The nose of a small quadcopter holds its video camera and takes the first hit in a crash. Datum: on the lower plate, midway between two plain round standoffs, 3.5 mm across and 24 mm tall, at y = ±7.5 mm; x runs aft. A deck lies on the standoffs, its front edge at x = −3.2. The plate reaches forward to x = −28.5 and is 19.6 mm wide. The camera is 14 mm square, with an M2 thread in each side. From that axis its body runs 2 mm forward and 5 mm back, and its 12.6 mm lens reaches 11.2 mm forward. It weighs 3.5 g, is aimed by hand from level to 35° up, and must stay put at 20 g. A recording camera hinges on top by a 4 mm tongue and an M3 bolt. The shop's printers take rigid filament only; 500 a year.

It has to give in a crash and grip what it holds, so it is TPU. Soft filament cannot be printed here, so it is moulded. A core from below forms the inside, two slides form the flanks, and a third forms the lens window.

Closed sleeves with 3.4 mm bores stretch over the 3.5 mm standoffs and fill the height from plate to deck.

The cheeks are 1.7 mm thick and 14.3 mm apart, so the camera enters freely from below. Its side screws run in 1.8 mm slits and draw the cheeks against it. That friction holds the aim, and slackening the screws frees it. The slits also allow 5.8 mm of fore-and-aft shift.

A 3.2 mm arch runs from the standoffs' tops down to the chin. An oval guard with a 2 mm wall stands round the lens, its opening 13.2 mm wide for the 12.6 mm barrel and 21.6 mm tall for the tilt.

Two lugs 4.2 mm apart take the tongue, recessed outside for the bolt's head and nut.

The model, in CadQuery:

```python
"""Nose."""

import math
import cadquery as cq

HEAD_H = 2
PLATE_T, ARM_T = 2, 4
POST_SHORT = 18
LOWER_Z = HEAD_H
ARM_Z = LOWER_Z + PLATE_T
MAIN_Z = ARM_Z + ARM_T
FLOOR_Z = MAIN_Z + PLATE_T
DECK_Z = FLOOR_Z + POST_SHORT
POST_LONG = DECK_Z - ARM_Z
M2 = 2
FRONT_POST = (-24.5, 7.5)
CHIN_X, CHIN_HALF = -53, 9.8
CHIN = [(CHIN_X, 3.9, 7.6), (-45.8, CHIN_HALF, 14)]
POST_D = 3.5
NOSE_H = POST_LONG
CAMERA_W = 14  # nano camera standard: 14 wide, an M2 thread in each side
CAMERA_PLAY = 0.3  # the camera goes in freely, and its screws draw the soft cheeks up to it
CHEEK_T = 1.7
CHEEK_Y = (CAMERA_W + CAMERA_PLAY) / 2
CHEEK_SIDE = [(4, 0, 0), (-19.2, 0, 0), (-19.2, 2.5, 0), (-17.7, 6.2, 1), (-21.6, 11.8, 0), (-13.5, 22.4, 16), (-4.5, 22.4, 0),
              (-2.5, NOSE_H, 0), (4, NOSE_H, 0)]
SLEEVE_D, SLEEVE_BLEND, SLEEVE_FOOT = 6.5, 2.5, 7.2
SLEEVE_BORE = POST_D - 0.1  # snug; the soft wall gives to the standoffs' pitch
SILL_H, SILL_R = 3.7, 1.2
COVE_OUT, COVE_RUN, COVE_FOOT, COVE_R = 0.6, 0.9, 0.4, 2
SILL_WINDOW = [(-21.6, CHEEK_Y, 7), (-25, 3.2, 5)]  # as wide as the cheeks and upright, for the mould's core
TOE_WEB = [(-29.4, 2, 0), (-22.4, 2, 0), (-24.4, 4.6, 1.5), (-22.6, 9, 0), (-23.8, 9.2, 0)]
TOE_HALF, TOE_INSET = 6.2, 0.4
ARCH_X, ARCH_R, ARCH_T, ARCH_HALF, ARCH_EDGE = -4.5, 20, 3.2, 10.2, 1.5
ARCH_SLOPE, ARCH_RUN = 52, 17.2
ARCH_TOE = [(0, 4.3, 8.5), (7.5, ARCH_HALF, 14)]
GUARD_AT, GUARD_TILT, GUARD_CROWN, GUARD_DEPTH = (-25, 15.6), 25, 90, 13
GUARD_L, GUARD_W, GUARD_WALL, GUARD_EDGE, GUARD_BLEND = 21.6, 13.2, 2, 1.2, 2.5
LUG_AT, LUG_R, LUG_RAKE, LUG_FOOT, LUG_EDGE, LUG_BLEND = (-9.2, 30.2), 5, 17, 17, 0.9, 1.2
LUG_GAP, LUG_T, LUG_HOLE, LUG_RIM, LUG_RECESS = 4.2, 5, 3.2, 1.3, 2.8
RAMP_TOP, RAMP_FOOT, RAMP_FALL = 28.2, 24.3, 12
PIVOT = (-12.7, 12)
SLOT_FORWARD, SLOT_BACK = 4, 1.8
SLOT_W = 1.8  # the slit stretches round its M2 screw, and grips it
ROOM_BACK = -4.6
ROOM_ROOF = [(ROOM_BACK, 19.6, 0), (-17.2, 19.6, 3), (-21, 14.5, 0), (-21, 9.5, 0), (-26, 9.5, 0)]
LEAD_IN = 0.4


def mirrored(half):
    """The whole of an outline that is symmetric about x."""
    return [*half, *((x, -y, r) for x, y, r in reversed(half) if y)]


def pair(x, y):
    return [(x, -y), (x, y)]


def outline(corners, plane="XY"):
    """A closed wire through corners (x, y, radius), each rounded to its radius."""
    points = [cq.Vector(x, y) for x, y, _ in corners]
    wire = cq.Workplane(plane)
    for k, (point, (_, _, radius)) in enumerate(zip(points, corners)):
        back, ahead = (points[k - 1] - point).normalized(), (points[(k + 1) % len(points)] - point).normalized()
        half = back.getAngle(ahead) / 2
        reach, rise = radius / math.tan(half), radius / math.sin(half) - radius
        start = point + back * reach
        wire = wire.lineTo(start.x, start.y) if k else wire.moveTo(start.x, start.y)
        if radius:
            wire = wire.threePointArc(point + (back + ahead).normalized() * rise, point + ahead * reach)
    return wire.close()


RIGHT = (0, 1, 0)


def polar(origin, radius, angle):
    return origin[0] + radius * math.cos(math.radians(angle)), origin[1] + radius * math.sin(math.radians(angle))


ARCH_AT = (ARCH_X, NOSE_H - ARCH_R)
ARCH_TURN = 90 + ARCH_SLOPE
GUARD = cq.Plane((GUARD_AT[0], 0, GUARD_AT[1]), xDir=(0, -1, 0),
                 normal=(-math.cos(math.radians(GUARD_TILT)), 0, math.sin(math.radians(GUARD_TILT))))


def arch_line(radius, run):
    """Points of a line along the arch: over the standoffs, crown, shoulder, end of the bend and foot."""
    knee = polar(ARCH_AT, radius, ARCH_TURN)
    return (-1.5, ARCH_AT[1] + radius), polar(ARCH_AT, radius, 90), polar(ARCH_AT, radius, 110), knee, polar(knee, run, ARCH_TURN + 90)


def under_arch(radius, half):
    """All that lies under a line along the arch, down to the plate."""
    back, crown, shoulder, knee, foot = arch_line(radius, ARCH_RUN)
    return (
        cq.Workplane("XZ")
        .moveTo(*crown)
        .threePointArc(shoulder, knee)
        .lineTo(*foot)
        .lineTo(foot[0], -SILL_H)
        .lineTo(SLEEVE_D, -SILL_H)
        .lineTo(SLEEVE_D, back[1])
        .close()
        .extrude(half, both=True)
    )


def nose_arch():
    """The rounded hoop that runs from the standoffs' tops down to the chin."""
    top, under = arch_line(ARCH_R, ARCH_RUN), arch_line(ARCH_R - ARCH_T, ARCH_RUN)
    cos, sin = math.cos(math.radians(ARCH_SLOPE)), math.sin(math.radians(ARCH_SLOPE))
    slope = cq.Plane((top[4][0], 0, top[4][1]), xDir=(cos, 0, sin), normal=(-sin, 0, cos))
    toe = outline(mirrored([*ARCH_TOE, (ARCH_RUN, ARCH_HALF, 0)]), slope).extrude(-ARCH_T)
    return (
        cq.Workplane("XZ")
        .moveTo(*top[0])
        .lineTo(*top[1])
        .threePointArc(top[2], top[3])
        .lineTo(*under[3])
        .threePointArc(under[2], under[1])
        .lineTo(*under[0])
        .close()
        .extrude(ARCH_HALF, both=True)
        .union(toe)
        .edges()
        .filter(lambda e: abs(e.Center().y) > 1 and e.Center().x < top[0][0] - 0.1
                and abs(e.tangentAt(0.5).dot(slope.zDir)) < 0.9)
        .fillet(ARCH_EDGE)
    )


def nose_guard():
    """The oval lens guard, still solid: its face is crowned from top to bottom."""
    crown = (
        cq.Workplane("XZ", origin=GUARD.toWorldCoords((0, 0, -GUARD_CROWN)))
        .circle(GUARD_CROWN)
        .extrude(GUARD_W, both=True)
    )
    return (
        cq.Workplane(GUARD)
        .workplane(offset=1)
        .slot2D(GUARD_L + 2 * GUARD_WALL, GUARD_W + 2 * GUARD_WALL, 90)
        .extrude(-GUARD_DEPTH)
        .intersect(crown)
        .faces(cq.selectors.DirectionMinMaxSelector(GUARD.zDir, True))
        .edges()
        .fillet(GUARD_EDGE)
    )


def lug_outline(inset, y):
    """Side view of a lug: upright behind, raked in front."""
    radius, (x, z) = LUG_R - inset, LUG_AT
    brow = polar(LUG_AT, radius, 180 - LUG_RAKE)
    toe = brow[0] - (brow[1] - LUG_FOOT) * math.tan(math.radians(LUG_RAKE))
    return (
        cq.Workplane("XZ", origin=(0, y, 0))
        .moveTo(x + radius, z)
        .threePointArc((x, z + radius), brow)
        .lineTo(toe, LUG_FOOT)
        .lineTo(x + radius, LUG_FOOT)
        .close()
    )


def blended(body, boss, radius):
    """The body with a boss on it, filleted along the seam where their surfaces meet."""
    def on_seam(edge):
        middle = cq.Vertex.makeVertex(*edge.positionAt(0.5).toTuple())
        return all(middle.distance(part.val()) < 1e-3 for part in (body, boss))

    return body.union(boss).edges().filter(on_seam).fillet(radius)


def nose_hood():
    """Arch, lens guard and the clevis for a recording camera, blended into one."""
    below = under_arch(ARCH_R - ARCH_T / 2, ARCH_HALF)
    floor = LUG_GAP / 2 + LUG_T - LUG_RECESS
    lugs = (
        lug_outline(0, LUG_GAP / 2)
        .extrude(-LUG_T)
        .edges()
        .filter(lambda e: e.Center().z > LUG_FOOT + 1 and abs(e.tangentAt(0.5).y) < 0.1)
        .fillet(LUG_EDGE)
        .mirror("XZ", union=True)
    )
    hood = nose_arch()
    for boss, blend in ((nose_guard(), GUARD_BLEND), (lugs, LUG_BLEND)):
        hood = blended(hood, boss.cut(below), blend)
    # a recess outside each lug takes the bolt's head or nut
    ramp = [(floor - 0.1, 2 * NOSE_H, 0), (floor - 0.1, RAMP_TOP, 3), (ARCH_HALF + 1, RAMP_FOOT, 0), (ARCH_HALF + 1, 2 * NOSE_H, 0)]
    fall = cq.Vector(-math.cos(math.radians(RAMP_FALL)), 0, -math.sin(math.radians(RAMP_FALL))) * NOSE_H
    above_ramp = cq.Solid.extrudeLinear(cq.Face.makeFromWires(outline(ramp, "YZ").val()), fall)
    recess = (
        lug_outline(LUG_RIM, floor)
        .extrude(-ARCH_HALF)
        .faces("<Y")
        .edges()
        .fillet(LUG_BLEND)
        .intersect(cq.Workplane(obj=above_ramp))
        .mirror("XZ", union=True)
    )
    return hood.cut(recess)


def cove(plane, foot):
    """Section of a blend on the cheek; the plane's x is the frame's y, its y runs over the cheek from the bead that it blends."""
    face = CHEEK_Y + CHEEK_T - 0.02
    return (
        cq.Workplane(plane)
        .moveTo(face + COVE_OUT, -foot)
        .radiusArc((face, COVE_RUN), COVE_R)
        .lineTo(face - COVE_OUT, COVE_RUN)
        .lineTo(face - COVE_OUT, -foot)
        .close()
    )


def cheek_coves():
    """The cheek is a sunk panel, blended into the sill below and the arch above."""
    back, crown, shoulder, knee, foot = arch_line(ARCH_R - ARCH_T, ARCH_RUN / 2)
    path = cq.Workplane("XZ").moveTo(*back).lineTo(*crown).threePointArc(shoulder, knee).lineTo(*foot)
    upper = cove(cq.Plane((back[0], 0, back[1]), xDir=RIGHT, normal=(-1, 0, 0)), COVE_FOOT).sweep(path, transition="transformed")
    lower = cove(cq.Plane((back[0], 0, SILL_H), xDir=RIGHT, normal=(1, 0, 0)), COVE_FOOT).extrude(-NOSE_H)
    return upper.union(lower)


def sill_window(back, wider=0):
    """Plan of the opening under the camera, from the chin to x = back."""
    return outline(mirrored([(back, CHEEK_Y + wider, 0), *((x - wider, y + wider, r) for x, y, r in SILL_WINDOW)]))


def camera_room():
    """The camera's way in from below, with a lead-in at the sill."""
    side = [(ROOM_BACK, 0, 0), *ROOM_ROOF, (ROOM_ROOF[-1][0], 0, 0)]
    return (
        sill_window(ROOM_BACK)
        .extrude(NOSE_H)
        .intersect(outline(side, "XZ").extrude(ARCH_HALF, both=True))
        .union(sill_window(ROOM_BACK, LEAD_IN).extrude(2 * LEAD_IN, taper=45))
    )


def lens_window():
    return cq.Workplane(GUARD).workplane(offset=2).slot2D(GUARD_L, GUARD_W, 90).extrude(-GUARD_DEPTH - 3)


post_y, outer = FRONT_POST[1], CHEEK_Y + CHEEK_T
chin = [(x - FRONT_POST[0], y, r) for x, y, r in CHIN]

# cheeks with a vent at the foot, blended into the sleeves on the front standoffs
cheek_l = -CHIN_X + FRONT_POST[0]
cheeks = (
    cq.Workplane("XY")
    .moveTo(0, post_y)
    .circle(SLEEVE_D / 2)
    .extrude(NOSE_H)
    .union(cq.Workplane("XY", origin=(-cheek_l, CHEEK_Y, 0)).box(cheek_l, CHEEK_T, NOSE_H, centered=False))
    .edges(cq.selectors.BoxSelector((-SLEEVE_D, post_y + 1, 1), (-1, 2 * post_y, NOSE_H - 1)))
    .fillet(SLEEVE_BLEND)
    .edges(cq.selectors.BoxSelector((-SLEEVE_D, 0, 1), (-1, post_y, NOSE_H - 1)))
    .fillet(1)
    .union(cheek_coves())
    .intersect(outline(CHEEK_SIDE, "XZ").extrude(-2 * outer))
    .union(cq.Workplane(obj=cq.Solid.makeCone(SLEEVE_FOOT / 2, SLEEVE_D / 2 - 0.2, SILL_H + 1, cq.Vector(0, post_y, 0))))
    .mirror("XZ", union=True)
)

# sill on the chin
sill = (
    outline(mirrored([*chin, (0, CHIN_HALF, 0)]))
    .extrude(SILL_H)
    .edges(">Z and (not >X)")
    .fillet(SILL_R)
    .cut(sill_window(0).extrude(SILL_H))
)

# web that closes the crevice between the sill and the arch's toe
inset = [(x + TOE_INSET, y - TOE_INSET / 2, r - TOE_INSET) for x, y, r in chin]
web = (
    outline(mirrored([*inset, (0, inset[-1][1], 0)]))
    .extrude(NOSE_H)
    .intersect(outline(TOE_WEB, "XZ").extrude(TOE_HALF, both=True))
)

# room for the camera, lens window, pivot slits, clevis hole and standoff bores
cross_holes = (
    cq.Workplane("XZ")
    .moveTo(PIVOT[0] + (SLOT_BACK - SLOT_FORWARD) / 2, PIVOT[1])
    .slot2D(SLOT_FORWARD + SLOT_BACK + M2, SLOT_W)
    .moveTo(*LUG_AT)
    .circle(LUG_HOLE / 2)
    .extrude(ARCH_HALF, both=True)
)
posts = cq.Workplane("XY").pushPoints(pair(0, post_y))
bores = posts.circle(SLEEVE_BORE / 2).extrude(2 * NOSE_H)
lead_ins = (
    cq.Workplane("XY")
    .pushPoints(pair(0, post_y))
    .circle(SLEEVE_BORE / 2 + LEAD_IN)
    .extrude(LEAD_IN, taper=45)
)

result = (
    nose_hood()
    .union(cheeks)
    .union(sill)
    .union(web)
    .cut(camera_room())
    .cut(lens_window())
    .cut(cross_holes)
    .cut(bores)
    .cut(lead_ins)
)
```
